Behind a slot round each front corner of a sweeper's plastic nose sits a small laser scanner in a closed pocket. This flat piece closes the pocket below and above; 1,200 a year.

Seen from above, x to the side, y rearward:

- The nose's inner face runs from (130, −528) almost straight to (200, −524), round a 131 mm radius about (191, −393), then straight from (321, −402) to (331, −260).
- The pocket's 2 mm back wall has the corners (230, −484), (230, −451), (248, −433), (283, −433) on its middle line, is bent there with a 10 mm inside radius, and runs on to the nose at both ends.
- Scanner: centre (262, −463), 56 mm across, with two M4 threads 32 mm apart along x. It is screwed through the pocket's floor to a metal arm, which sets its aim.
- The nose may sit a millimetre or more off the arm.
- The scanner's lead leaves upward; its plug needs 18 mm.
- Rain and spray enter the slot.

Floor and roof have the same outline, and a flat piece turned over fits the other side. So one drawing serves all four places, with no tool.

It is cut from 4 mm ABS sheet, which cements to a plastic nose and doesn't rust. The long edge follows the nose 0.1 mm inside it, the gap for the cement. The rear edge runs along the back wall's outer face, and two of its corners are rounded with 10 mm, as the wall is bent. If they were sharp, the wall would hang 1.8 mm over the edge at (230, −484), and at (283, −433) it would miss the plate and leave a slit of 0.45 mm. With the rounding, the wall stands fully on the plate there.

The two screw holes are 7.5 mm for M4 screws. They let the nose stray 1.75 mm any way while the scanner stays where its arm holds it; the floor is only clamped between them. But the back wall moves with the nose, and its face at y = −434 is only 1 mm behind a scanner at y = −463, so a nose that sits further forward than that would press the wall against it. So the arm's designer is asked to move the scanner's two holes 1 mm forward, to y = −464, and the holes here are drawn there. That leaves 2 mm, which is more than the 1.75 mm that the nose can stray.

The 18 mm hole in the middle passes the lead's plug when the piece is the roof. As the floor, the same hole lies under the scanner. In the roof, though, it would stay open round the lead, and so would both screw holes, and spray would get through into the body. So a self-adhesive patch of closed-cell foam, 50 × 30 mm, is stuck over all three from above. They span 39.5 × 18 mm, so it has at least 5 mm to stick to all round. It is slit crosswise over the middle hole: the plug pushes through, and the foam closes round the lead.

CAD program (build123d, mm):

```python
"""Front pocket plate. Cemented to the nose; the floor is clamped between the scanner and its arm, and its wide holes let the nose stray. A foam patch covers the roof's holes."""

import math
from build123d import *

HALF_WIDTH, REAR, SEAM_Y = 340, 555, -135
SKIN = 4
FRONT_R, CORNER_R, CHEEK_R, TAIL_R, CHEEK_FLAT = 1800, 135, 1400, 30, 160
FRONT_TURN, CHEEK_TURN, CHEEK_END = 4, 4, SEAM_Y - 10
SLOT_TOP = [(140, 251), (143, 258), (152, 264), (185, 268), (480, 268), (512, 266), (523, 261), (526, 255)]
FRONT_SCANNER = (262, -464, 228)  # 2 mm clear of the back wall; the arm's holes move with it
SCANNER_SCREWS = [(-16, 0), (16, 0)]
M12_PLUG_HOLE = 18
FRONT_POCKET = [(230, -484), (230, -451), (248, -433), (283, -433)]
POCKET_R = 10
THIN = 2
LUG_HOLE = 7.5
BOND = 0.1
CUT = Mode.SUBTRACT
SIDES = (1, -1)


def sin(angle):
    return math.sin(math.radians(angle))


def cos(angle):
    return math.cos(math.radians(angle))


CHEEK_AT = 90 - CHEEK_TURN
FRONT_FLAT = (HALF_WIDTH - CHEEK_R * (1 - sin(CHEEK_AT)) - CHEEK_FLAT * cos(CHEEK_AT) - CORNER_R * (sin(CHEEK_AT) - sin(FRONT_TURN)) - FRONT_R * sin(FRONT_TURN)) / cos(FRONT_TURN)
FRONT = CHEEK_END - CHEEK_R * cos(CHEEK_AT) - CHEEK_FLAT * sin(CHEEK_AT) - CORNER_R * (cos(FRONT_TURN) - cos(CHEEK_AT)) - FRONT_FLAT * sin(FRONT_TURN) - FRONT_R * (1 - cos(FRONT_TURN))
LEGS = [(FRONT_R * math.radians(FRONT_TURN), FRONT_TURN), (FRONT_FLAT, 0), (CORNER_R * math.radians(CHEEK_AT - FRONT_TURN), CHEEK_AT - FRONT_TURN), (CHEEK_FLAT, 0),
        (CHEEK_R * math.radians(CHEEK_TURN), CHEEK_TURN), (REAR - TAIL_R - CHEEK_END, 0), (TAIL_R * math.pi / 2, 90), (HALF_WIDTH - TAIL_R, 0)]
MARKS = [sum(length for length, _ in LEGS[:k]) for k in range(len(LEGS) + 1)]


def outline(s, inset=0.0, z=0.0):
    """The point s along the outline (negative on the right side), inset from the outer face."""
    x, y, heading, left = 0, FRONT, 0, abs(s)
    for length, turn in LEGS:
        run = min(left, length)
        swing = turn * run / length
        chord = 2 * length / math.radians(turn) * sin(swing / 2) if turn else run
        x, y, heading, left = x + chord * cos(heading + swing / 2), y + chord * sin(heading + swing / 2), heading + swing, left - run
    return Vector(math.copysign(1, s) * (x - inset * sin(heading)), y + inset * cos(heading), z)


def inward(s):
    return outline(s, 1) - outline(s)


def follow_outline(start, end, inset):
    """True flats and arcs along the outline, in the line that is being drawn."""
    marks = sorted({start, end, *(m * side for m in MARKS[1:] for side in SIDES if start + 0.1 < m * side < end - 0.1)})
    for a, b in zip(marks, marks[1:]):
        points = [outline(s, inset) for s in (a, (a + b) / 2, b)]
        if (inward(a) - inward(b)).length > 1e-6:
            ThreePointArc(*points)
        else:
            Line(points[0], points[2])


def pocket_plate(start, end, gap, corners, scanner, screw_hole=0.0):
    """The plan of a scanner pocket's floor or roof; its long edge follows the shell."""
    with BuildSketch() as plan:
        with BuildLine():
            follow_outline(start, end, SKIN + gap)
            Polyline(outline(start, SKIN + gap), *corners, outline(end, SKIN + gap))
        make_face()
        with Locations(scanner[:2]):
            Circle(M12_PLUG_HOLE / 2, mode=CUT)  # for the lead's plug
            if screw_hole:
                holes(SCANNER_SCREWS, screw_hole)
    return plan.sketch


FRONT_POCKET_ENDS = (SLOT_TOP[0][0] - 10, SLOT_TOP[-1][0] + 10)


def holes(points, d, about=(0, 0)):
    """Round holes in the sketch that is being drawn."""
    with Locations([(about[0] + u, about[1] + v) for u, v in points]):
        Circle(d / 2, mode=CUT)


start, end = FRONT_POCKET_ENDS
corners = [outline(start, SKIN + 4), *((x - THIN / 2, y + THIN / 2) for x, y in FRONT_POCKET), outline(end, SKIN + 4)]
with BuildPart() as plate:
    extrude(pocket_plate(start, end, BOND, corners, FRONT_SCANNER, LUG_HOLE), amount=SKIN / 2, both=True)
    fillet([plate.edges().filter_by(Axis.Z).sort_by_distance((*corners[k], 0))[0] for k in (1, 4)], POCKET_R)  # under the back wall's bends

result = plate.part
```
